- Job: give a stacking gantry's trolley a straight side track, so that it cannot wander off its rails.
- One track on each side of a box beam 120 mm wide and 220 mm high, with outer corners of 16 mm radius.
- Hardened rollers on upright axes, 90 mm in diameter and 32 mm wide, run with their mid-plane 40 mm below the beam's top.
- The rollers can be set to leave 4 to 8 mm between tread and beam side.
- Their path along the beam is 3,380 mm; the beam is 4,920 mm long.
- Side load: up to 1.5 kN on a roller.
- Abrasive concrete dust.
- 24 a year.

The rollers need a straight wearing face, and the gap leaves room for a thin one. A 40 x 6 flat in S355 fills the middle of the roller's 4 to 8 mm setting range.

The 40 mm height gives a 32 mm roller 4 mm to spare above and below. Its upper edge lies 20 mm below the beam's top, so the whole back bears on the flat wall, clear of the 16 mm corner.

At 1.5 kN, a 90 mm roller bearing over 28 mm presses with about 210 MPa, which plain S355 can take without hardening. The strip is sawn to 4,100 mm, which covers the path with run-out at both ends, and is welded to the beam. It has no holes for dust to collect in or rollers to knock over.

CAD program (build123d, mm):

```python
"""Guide strip, drawn standing on end: z runs along the beam, y is up when fitted, and x goes through the thickness."""

from collections import namedtuple
from math import radians, tan
from build123d import *

UP = (0, 0, 1)
ON_BASE = (Align.CENTER, Align.CENTER, Align.MIN)
Section = namedtuple("Section", "w h wall", defaults=(0, 0))  # round (d), flat (w, h) or box (w, h, wall)
GUIDE_STRIP = Section(6, 40)
RAIL_LENGTH = 4100


def rod(d, length, at=(0, 0, 0), along=UP, mode=Mode.ADD):
    with Locations(Plane(origin=at, z_dir=along).location):
        Cylinder(d / 2, length, align=ON_BASE, mode=mode)


def drill(holes):
    for hole in holes:
        rod(hole.d, hole.depth, hole.at, hole.along, Mode.SUBTRACT)
        if hole.kind == "sink":
            with Locations(Plane(origin=hole.at, z_dir=hole.along).location):
                Cone(hole.size / 2, 1, hole.size / 2 - 1, align=ON_BASE, mode=Mode.SUBTRACT)


def section_of(section):
    w, h, wall = section
    with BuildSketch(mode=Mode.PRIVATE) as cut:
        if wall:
            RectangleRounded(w, h, 2 * wall)
            RectangleRounded(w - 2 * wall, h - 2 * wall, wall, mode=Mode.SUBTRACT)
        elif h:
            Rectangle(w, h)
        else:
            Circle(w / 2)
    return cut.sketch


section = GUIDE_STRIP
length = RAIL_LENGTH
holes = ()
mitres = (0, 0)

with BuildPart() as piece:
    spare = section.h if any(mitres) else 0
    extrude(Pos(0, 0, -spare) * section_of(section), length + 2 * spare)
    if spare:
        split(bisect_by=Plane((0, 0, 0), z_dir=(0, -tan(radians(mitres[0])), 1)), keep=Keep.TOP)
        split(bisect_by=Plane((0, 0, length), z_dir=(0, -tan(radians(mitres[1])), 1)), keep=Keep.BOTTOM)
    drill(holes)

result = piece.part
```
